- Closes the open foot of a folded corner cover and steadies it; the cover hangs from its top only.
- Seen from above, with the corner of the cover's outer faces as datum: the faces run to 105 mm each way, and a 45 x 45 chamfer cuts the corner.
- The cover's lower edge is 190 mm above the floor.
- Inside stands a square steel leg. Its two faces lie 55 mm in from the cover's faces, with a corner radius of 12.
- The cover must drop in freely, yet a 500 N kick must end on the leg.
- 800 a year.

The outer edge follows the cover's own outline, so the joint can be welded flush along all three faces. The inner edge is a square notch, 54 mm in from each face. That leaves 1 mm to the leg: enough to lower the cover past it, and little enough for a kick to close before the cover dents.

The sheet then pushes edge-on. Past the leg's rounded corner, 38 mm of edge meets its flat face, so 500 N gives 500 / (38 x 1.5) = 9 MPa.

A flat blank of 1.5 mm DC01 does this without a bend. It is laser cut, welded under the cover and powder coated with it.

The part in build123d (millimetres):

```python
"""Corner stay. Closes the post's foot, and bears on the leg under a kick"""

from build123d import *

THIN = 1.5
STAND_OFF = 55
SKIRT_LOW = 190
POST_LEG, POST_CHAMFER = 105, 45


def sheet(outline, t, plane=Plane.XY):
    """Adds a flat sheet on the plane."""
    extrude(plane * Face(Wire.make_polygon(outline)), amount=t, dir=plane.z_dir)


POST_OUTLINE = [(0, POST_LEG), (0, POST_CHAMFER), (POST_CHAMFER, 0), (POST_LEG, 0)]

notch = STAND_OFF - 1
with BuildPart() as stay:
    sheet([*POST_OUTLINE, (POST_LEG, notch), (notch, notch), (notch, POST_LEG)], THIN, Plane.XY.offset(SKIRT_LOW - THIN))

result = stay.part
```
